- Front cover of a vertical guide in a crimping tool. It keeps the tool's slide in its channel.
- Datum: the guide's lower edge and its middle line.
- The channel is 32 mm wide and 40 mm high. The slide runs 30 mm up and down in it, with its face 0.05 mm below the flat lands on both sides.
- The lands reach 30 mm from the middle line. They have M5 threads 23 mm to each side, at 8 and 32 mm height.
- Load: the slide tips under the crimp and presses outward with up to 200 N near one end of the guide.
- Room: a cam passes 31 mm to one side of the middle line, and its upper part comes down to 41 mm height. Its fixing slots let it be set up to 1.25 mm nearer or farther.
- Greased, 500 strokes an hour. 120 a year.

This plate sets the slide's play, so its inner face must be flat and must wear slowly. I cut it by laser from ground C45 plate, 6 mm thick. The ground face bears on the lands and on the slide, and keeps the 0.05 mm play without further machining. Blackening helps it hold grease.

The plate is 58 x 40 mm, 1 mm narrower than the guide on each side. With the cam set fully inward, at 29.75 mm, a plate as wide as the guide would overlap it by 0.25 mm, and the cam would strike the plate's edge. At 58 mm the plate stays 0.75 mm clear of the cam there, and 2 mm in the cam's middle setting, with 3.25 mm of wall beside the holes.

The guide's designer is asked for a 1.5 mm chamfer on the guide's two outer edges: the cam's back is level with the slide's face, 0.05 mm below the lands, and at 29.75 mm it would catch their edge at 30 mm. A 0.5 mm chamfer would clear the cam's straight side, but at the bottom of the stroke the 3 mm radius in the cam's inner corner would still strike the guide's top corner by 0.4 mm; 1.5 mm clears it by 0.3 mm. The plate covers the full guide height and all that the chamfers leave of both lands. The model below doesn't show the guide or its chamfers.

Four 5.5 mm holes match the threads. Between them the plate bridges 46 mm. If only half its height carries the 200 N, the moment is 200 × 46 / 4 = 2,300 N mm on a section modulus of 120 mm³, or 19 MPa. The thickness is therefore ample for strength and keeps the guide stiff.

CAD program (build123d, mm):

```python
"""Gib. The guide's middle line is X = 0, and its lower edge lies at Y = 205."""

from build123d import *

def pair(offset, middle=0):
    return middle - offset, middle + offset


CLEAR = {3: 3.4, 4: 4.5, 5: 5.5, 6: 6.6, 8: 9.0, 10: 11.0, 12: 13.5}
UP = (0, 0, 1)
RIGHT = (1, 0, 0)
BACK = (0, 1, 0)
CUT = Mode.SUBTRACT
TOOL_HEAD = (60, 205, 245)
GIB_SCREWS = (23, (213, 237))
GIB_INSET = 1  # from each side of the guide, to clear the feed cam when it is set fully inward


def span(size):
    """From and to; a single number is a width about the middle."""
    return tuple(sorted(size)) if isinstance(size, tuple) else (-size / 2, size / 2)


def facing(point, way):
    """The place at a point whose Z axis runs along a way."""
    return Plane(point, x_dir=BACK if abs(way[0]) > 0.99 else None if 0.01 < abs(way[0]) else RIGHT, z_dir=way).location


def block(x, y, z, mode=Mode.ADD, radius=0, along=Axis.Z):
    """A block between limits, with its edges along one axis rounded."""
    (x0, x1), (y0, y1), (z0, z1) = span(x), span(y), span(z)
    solid = Solid.make_box(x1 - x0, y1 - y0, z1 - z0, Plane((x0, y0, z0)))
    add(solid.fillet(radius, solid.edges().filter_by(along)) if radius else solid, mode=mode)


def rods(points, way, d, length, mode=Mode.ADD):
    """Round bosses that start at the points."""
    with Locations(*[facing(p, way) for p in points]):
        Cylinder(d / 2, length, align=(Align.CENTER, Align.CENTER, Align.MIN), mode=mode)


def holes(points, way, d, depth):
    rods(points, way, d, depth, CUT)


def grid(xs, ys, zs):
    """Every point of the given coordinates; each may be one number."""
    xs, ys, zs = ([v] if isinstance(v, (int, float)) else list(v) for v in (xs, ys, zs))
    return [(x, y, z) for x in xs for y in ys for z in zs]


def gib_screws(x):
    return grid(x, pair(GIB_SCREWS[0]), GIB_SCREWS[1])


wide, low, top = TOOL_HEAD
with BuildPart() as gib:
    block(wide - 2 * GIB_INSET, (low, top), (0, 6), radius=2)
    holes([(y, z, 0) for _, y, z in gib_screws(0)], UP, CLEAR[5], 6)

result = gib.part
```
